The handle of a DN150 butterfly valve turns the disc through this shaft. Heights are from the pipe's axis, and it goes in from above.

- Disc: 14 mm square socket, from 70.5 down to 51, with room below it down to 47.
- Rubber liner: 17.4 mm hole, 69.6 to 80, to be gripped.
- Inner bush: 18 mm bore, 80 to 100; above it an 18.5 mm land to 104.
- Neck: 20.2 mm bore from 104, with a water seal at 114.
- Retaining screw: 4 mm point at 147.
- Top bush: 20 mm bore, 153.5 to 173.5, with a rain seal at 170.
- Notched plate: 19 mm hole, top face at 180.
- Handle: 14 mm square socket from 180, with room up to 204 and an M6 set screw at 195.

The disc pushes sideways with 9.3 kN in the 11 bar test, and the hand applies up to 90 N m. The disc's angle must show with the handle off. It works wet; 6,000 a year.

Side load settles the steel. The disc pushes at the middle of its socket, 29 mm from the middle of the inner bush: 9.3 kN × 29 mm / 568 mm³ = 475 MPa on an 18 mm journal. Stainless 420 bar, tempered to 600 MPa yield, carries that and stands the wet.

The shaft is 18 mm up to the neck and 20 mm through it, so it drops in from above. Running play of 0.05 mm comes off the shaft's diameters, because the bushes are standard.

Journals and grooves are turned in one holding to keep them in line. Two grooves 16 mm across take 2.5 mm O-rings, squeezed 16 per cent in the neck and 20 in the bush. A third takes the retaining screw's point.

Both squares are then milled. The lower one ends in 30 degree ramps that lead the journal through bush and rubber. A groove 2 mm deep in one upper flat catches the set screw, and a mark across the top lies as the disc does.

The part in FreeCAD (millimetres):

```python
"""Upper shaft, drawn upright from its lower end, which lies 50 mm above the pipe's axis."""

from math import radians, tan
import FreeCAD as App
import Part
from FreeCAD import Vector

FLANGE_TOP = 177
REGISTER_DEPTH = 3
KEEPER_Z = 147
SEAL_Z = 104
FUNNEL = 60
SHAFT_D = 20
JOURNAL_D = 18
PLAY = 0.05
UPPER_Z = 50
TOP_Z = 201
SQUARE = 14
SQUARE_L = 21
LEAD_L, LEAD = 2, 0.8  # lead-in for the seals
MARK_W, CATCH_W, CATCH_DEPTH = 1.5, 7, 2  # the mark that lies as the disc does, and the set screw's groove
GROOVE_D = 16
GROOVE_W = 3.3
UPPER_RINGS_Z = (114, 170)
KEEPER_W = 4.3
PLATE_T = 3
SET_SCREW_Z = 15
RAMP = tan(radians(FUNNEL / 2))
SHOULDER_Z, PLATE_TOP = FLANGE_TOP - REGISTER_DEPTH, FLANGE_TOP + PLATE_T
STEP = SEAL_Z - UPPER_Z
SHOULDER = SHOULDER_Z - UPPER_Z
UPPER_L, CATCH = TOP_Z - UPPER_Z, PLATE_TOP + SET_SCREW_Z - UPPER_Z
UPPER_OUTLINE = [(JOURNAL_D - 2 * LEAD, 0), (JOURNAL_D, LEAD_L), (JOURNAL_D, STEP), (SHAFT_D, STEP + LEAD_L),
                 (SHAFT_D, SHOULDER - LEAD), (SHAFT_D - LEAD, SHOULDER), (JOURNAL_D, SHOULDER),
                 (JOURNAL_D, UPPER_L - LEAD), (JOURNAL_D - 2 * LEAD, UPPER_L)]
UPPER_GROOVES = [*[(z - UPPER_Z, GROOVE_W) for z in UPPER_RINGS_Z], (KEEPER_Z - UPPER_Z, KEEPER_W)]


def polygon_face(points):
    return Part.Face(Part.makePolygon([*points, points[0]]))


def turned_shaft(outline, grooves):
    """The running play comes off each diameter."""
    points = [(0, 0), *[((d - PLAY) / 2, z) for d, z in outline], (0, outline[-1][1])]
    profile = polygon_face([Vector(x, 0, z) for x, z in points])
    shaft = profile.revolve(Vector(0, 0, 0), Vector(0, 0, 1), 360)
    for z, width in grooves:
        base = Vector(0, 0, z - width / 2)
        ring = Part.makeCylinder(SHAFT_D, width, base).cut(Part.makeCylinder(GROOVE_D / 2, width, base))
        shaft = shaft.cut(ring)
    return shaft


def flats(length, ramp):
    """What is milled off round a square: four flats that start with a chamfer and end in a ramp or a shoulder."""
    flat, depth = (SQUARE - PLAY) / 2, JOURNAL_D - SQUARE
    points = [(flat - LEAD, 0), (flat + depth, 0), (flat + depth, length + (depth / RAMP if ramp else 0)),
              (flat, length), (flat, LEAD / RAMP)]
    side = polygon_face([Vector(x, -SQUARE, z) for x, z in points]).extrude(Vector(0, 2 * SQUARE, 0))
    return side.multiFuse([side.rotated(Vector(0, 0, 0), Vector(0, 0, 1), angle) for angle in (90, 180, 270)])


shaft = turned_shaft(UPPER_OUTLINE, UPPER_GROOVES)
# The lower square's ramps lead the journal through bush and liner
shaft = shaft.cut(flats(SQUARE_L, ramp=True))
shaft = shaft.cut(
    flats(UPPER_L - SHOULDER, ramp=False)
    .rotated(Vector(0, 0, 0), Vector(1, 0, 0), 180)
    .translated(Vector(0, 0, UPPER_L))
)
# The mark across its top, and the set screw's groove in one flat
mark = polygon_face([
    Vector(-SQUARE, 0, UPPER_L - MARK_W / 2 / RAMP),
    Vector(-SQUARE, MARK_W / 2, UPPER_L),
    Vector(-SQUARE, -MARK_W / 2, UPPER_L),
]).extrude(Vector(2 * SQUARE, 0, 0))
catch = Part.makeBox(
    2 * SQUARE, 2 * CATCH_DEPTH, CATCH_W,
    Vector(-SQUARE, -(SQUARE - PLAY) / 2 - CATCH_DEPTH, CATCH - CATCH_W / 2),
)

result = shaft.cut(mark).cut(catch).removeSplitter()
Part.show(result)
```
